A thin antenna rod stands on a toy rover's deck in a thicker collar. Design that collar, taking the top of the deck's socket as zero.

- The socket is a round hole of 5.92 mm through a wall 2.6 mm thick, hollow below. The collar presses in by hand and stays.
- The rod is 4 mm across at its foot. Below that shoulder it has a split peg, 3.2 mm across, whose barbs spread to 3.8 mm and catch 4.75 mm below the shoulder. The rod drops in from above and must not pull out.
- The visible part should be about 10 mm across and no taller than 16 mm.
- Children handle it; nothing else loads it.
- 100,000 a year.

The collar joins two snug fits back to back, so it is a single small ABS moulding, drawn from both ends.

Below the deck line is a spigot 6 mm across and 3 mm long. Six shallow flats, 5.75 mm apart in pairs, leave six narrow lands. Only these press in the 5.92 mm hole, so a child's push is enough and moulding scatter matters less. The spigot is 0.4 mm longer than the wall, so its end stands clear below.

The rod stands on a floor 1.5 mm thick. From there to the spigot's end is 4.5 mm, and the barbs catch at 4.75 mm. The 0.25 mm to spare makes sure that they spring out behind it.

Above, the sleeve is 14 mm tall and hollow, with walls of 1.0 to 1.5 mm, since a solid 10 mm cylinder would sink as it cooled. Its outside tapers by 1.5 degrees a side to leave the mould.

The part in FreeCAD (millimetres):

```python
"""Antenna sleeve."""

import FreeCAD as App
import Part
from FreeCAD import Vector
from math import cos, pi, radians, sin, sqrt, tan

WALL = 1.5
DEEP_DRAFT = 0.6
SPIGOT_D = 6
ROD_PEG = 3.2
ANTENNA_D = 10
ANTENNA_H = 14
SPIGOT_L = 3


def hexagon(flats, z):
    points = [Vector(flats / sqrt(3) * cos(k * pi / 3), flats / sqrt(3) * sin(k * pi / 3), z) for k in range(6)]
    return Part.Face(Part.makePolygon(points + points[:1]))


# Spigot with a lead-in chamfer at its end
lead = 0.4
spigot = Part.makeCylinder(SPIGOT_D / 2, SPIGOT_L - lead, Vector(0, 0, lead - SPIGOT_L))
spigot = spigot.fuse(Part.makeCone(SPIGOT_D / 2 - lead, SPIGOT_D / 2, lead, Vector(0, 0, -SPIGOT_L)))
spigot.rotate(Vector(0, 0, 0), Vector(0, 0, 1), 25)  # keeps the seam off the lands
spigot = spigot.common(hexagon(SPIGOT_D - 0.25, -SPIGOT_L).extrude(Vector(0, 0, SPIGOT_L)))  # the spigot grips on six lands

# Drafted sleeve
tip = ANTENNA_D / 2 - ANTENNA_H * tan(radians(1.5))
body = Part.makeCone(ANTENNA_D / 2, tip, ANTENNA_H)
body = body.fuse(spigot).removeSplitter()

# Cavity, narrowing toward the floor
depth = ANTENNA_H - WALL
mouth = (ANTENNA_D - 2.8) / 2
body = body.cut(Part.makeCone(mouth - depth * tan(radians(DEEP_DRAFT)), mouth, depth, Vector(0, 0, WALL)))

# Rod hole with a lead-in chamfer at its mouth
lead = 0.2
body = body.cut(Part.makeCylinder(ROD_PEG / 2, SPIGOT_L + WALL, Vector(0, 0, -SPIGOT_L)))
body = body.cut(Part.makeCone(ROD_PEG / 2, ROD_PEG / 2 + lead, lead, Vector(0, 0, WALL - lead)))

result = body.removeSplitter()
Part.show(result)
```
